Two catches hold the bottom lid of a pool robot, and staff work them with wet fingers. Datum: the pivot's axis at the lid's underside.

- Pivot: a 7.4 mm bush standing 5.5 mm down from the lid, closed by a 13 mm flange. A rubber washer, 12 mm across and 2.5 mm thick, goes above the flange and should be squeezed by about 0.5 mm.
- The lid ends 28 mm from the axis. The chassis wall follows, from 28.6 to 31.4 mm, with an opening 46 mm wide, from 0.4 mm above the datum to 3.6 mm below it.
- A moving track passes 40 mm from the axis.
- Load: 90 N each, as the lid hangs full of water and dirt.
- It must stay where it is left.
- Chlorinated water; 12,000 a year.

The opening is 4 mm high and the washer needs its squeeze, so thickness comes first. At 3.5 mm the catch fits the opening and leaves 2 mm for the 2.5 mm washer, which gives the 0.5 mm asked for. That friction holds the catch in any position.

It is a flat bar, 16 mm wide, that turns about the bush. Its tip reaches 33.5 mm, through the wall and 2 mm beyond, and stays 6.5 mm off the track. Rounded corners help it swing into the opening.

The lid's edge bears on the bar about 2 mm from the wall that supports it. So 90 N bends it by only 0.2 N m, or 6 MPa. Acetal carries that with ease, slides well on the lid when wet, and hardly swells. Chlorine does attack it, though slowly at a pool's strength: the surface chalks over the years, which a thick bar under so little stress can bear for long. Mould it in the copolymer, and change a catch that has chalked deeply or cracked.

Two upright ribs, 8 mm deep, hang below, one on each side of the pivot, for finger and thumb. Everything draws one way from a plain two-plate mould.

CAD program (OpenSCAD, mm):

```openscad
/* Lid catch. */

$fn = 96;

eps = 0.01;
DRAFT = 1.0;
CATCH_REACH = 34;
CATCH_T = 3.5;
CATCH_BUSH_D = 7.4;

CATCH_W = 16;
CATCH_TAIL = 22;
TAIL_R = 7;
TIP_R = 6;
RIB_H = 8;
RIB_DRAFT = 2;
RIB_ROOT = 1;  // how far the ribs run up into the plate

function lean(height, degrees = DRAFT) = abs(height) * tan(degrees);

// Corner arcs, each as [centre x, centre y, radius]
function oblong(half_x, half_y, r, x = 0, y = 0) =
    [for (i = [-1, 1], j = [-1, 1]) [x + i * (half_x - r), y + j * (half_y - r), r]];

// An outline drawn from z0 down to z1, narrowing by its draft.
module pad(corners, z0, z1, draft = DRAFT, grow = 0) {
    hull()
        for (c = corners)
            translate([c[0], c[1], z1])
                cylinder(h = z0 - z1,
                         r1 = c[2] + grow - lean(z1 - z0, draft),
                         r2 = c[2] + grow);
}

module lid_catch() {
    difference() {
        union() {
            pad([for (i = [-1, 1]) each [
                    [i * (CATCH_W / 2 - TAIL_R), -CATCH_TAIL + TAIL_R, TAIL_R],
                    [i * (CATCH_W / 2 - TIP_R), CATCH_REACH - 0.5 - TIP_R, TIP_R]
                ]], 0, -CATCH_T, 3);
            for (y = [-14, 14])
                pad(oblong(1.4, 7, 1, y = y), -CATCH_T + RIB_ROOT, -CATCH_T - RIB_H,
                    RIB_DRAFT, grow = lean(RIB_ROOT, RIB_DRAFT));
        }
        translate([0, 0, -CATCH_T - eps])
            cylinder(h = CATCH_T + 2 * eps, d = CATCH_BUSH_D + 0.3);
    }
}

lid_catch();
```
